This is the right-hand end wall of a wardrobe with sliding doors. Measure from the floor, the front edge and the inner face.

It stands on glides 2 mm high, ends level with the doors at 2095, and is 570 deep. Its inner face takes three boards, at heights 69.5, 1750 and 2007.5:
- 8 mm dowels, 10 deep, at 100 and 490; 174 and 532; 58 and 532 from the front.
- Cam bolts with an 11 mm thread for 5 mm holes, at 132 and 458; 206 and 500; 90 and 500.

Two plinths bring the same dowels at 62.5 and 511.5, heights 16 and 48. A rail cup has 4 mm wood screws, 10 deep, at 287, heights 1656 and 1688. A 3 mm back laps the rear edge by 7.25; thirteen 1.2 mm nails hold it there, 17 deep and 3.75 from the inner face.

A slammed door can lift the top board's front joint with 1000 N. No fitting may show outside. Dry bedroom; 20,000 a year.

The nails of glides and back go into the edges, without holes. Every other fitting comes from the inner face and nothing may show outside, so all holes are blind, and the deepest one sets the board. The bolts' 11 mm thread needs a 12 mm hole; in 15 mm MDF that leaves 3 mm. Dowel holes and screw pilots are 11 mm deep and leave 4 mm.

The outline is a plain rectangle, 570 × 2093 mm, which with the 2 mm glides ends at 2095. It is sawn from sheet, bored on a router and painted white. With every hole in one face, the board is never turned over. Three drills do it all: 8 mm for dowels, 5 mm for bolts and 2.7 mm for wood screws.

The 1000 N lift at the top's front joint is shared by a dowel (8 × 10 mm) and a bolt (6 × 11 mm). That is about 7 MPa of bearing in the board, for an instant.

The model, in CadQuery:

```python
"""Right side. x = 0 is the middle of the board's thickness, and its inner face is at x = -BOARD / 2;
y = 0 is the front edge and z = 0 the floor."""

import cadquery as cq

HEIGHT = 2095
DEPTH = 570
BOARD = 15
SETBACK = 4  # of tops, bottoms and partitions behind the sides
MID_Y = (SETBACK + DEPTH) / 2
GLIDE_H = 2
PLINTH_H = 60
PLINTH_FRONT = 55
PLINTH_Y = [PLINTH_FRONT + BOARD / 2, 2 * MID_Y - PLINTH_FRONT - BOARD / 2]
BOTTOM_Z = GLIDE_H + PLINTH_H + BOARD / 2  # middle of the board
TOP_FACE = 2015  # sunk between the sides to hide the running gear
TOP_Z = TOP_FACE - BOARD / 2
SHELF_W = 450
SHELF_Z = 1750
PITCH, STAGGER = 32, 8  # fittings of adjoining bays miss each other in a partition
DECKS = {BOTTOM_Z: (SETBACK, 88), SHELF_Z: (DEPTH - SHELF_W, 46), TOP_Z: (SETBACK, 46)}  # front edge, dowels' inset
DOWEL_D = 8
DOWEL_FACE = 10
PLINTH_DOWEL_Z = [GLIDE_H + (PLINTH_H + s * PITCH) / 2 for s in (-1, 1)]
BOLT_THREAD = 11
SYSTEM_D = 5
PILOT_D = 2.7
TUBE_Z = 1660
CUP_SCREWS = (-4, PITCH - 4)


def bore(points, d, depth):
    """Flat-bottomed holes in the face that looks toward -x, at (y, z) points."""
    return (
        cq.Workplane("YZ", origin=(-BOARD / 2, 0, 0))
        .pushPoints(points)
        .circle(d / 2)
        .extrude(depth)
    )


def dowel_y(level, end):
    """The two dowels at the left (-1) or right (1) end of a bottom, shelf or top."""
    front, inset = DECKS[level]
    return [y + end * STAGGER for y in (front + inset, DEPTH - inset)]


def cam_y(level, end):
    front, rear = dowel_y(level, end)
    return [front + PITCH, rear - PITCH]


dowels = [(y, z) for z in DECKS for y in dowel_y(z, 1)]
dowels += [(y, z) for y in PLINTH_Y for z in PLINTH_DOWEL_Z]
bolts = [(y, z) for z in DECKS for y in cam_y(z, 1)]
screws = [(MID_Y, TUBE_Z + z) for z in CUP_SCREWS]

side = (
    cq.Workplane("XY", origin=(0, 0, GLIDE_H))
    .box(BOARD, DEPTH, HEIGHT - GLIDE_H, centered=(True, False, False))
    .cut(bore(dowels, DOWEL_D, DOWEL_FACE + 1))
    .cut(bore(bolts, SYSTEM_D, BOLT_THREAD + 1))
    .cut(bore(screws, PILOT_D, BOARD - 4))
)

result = side
```
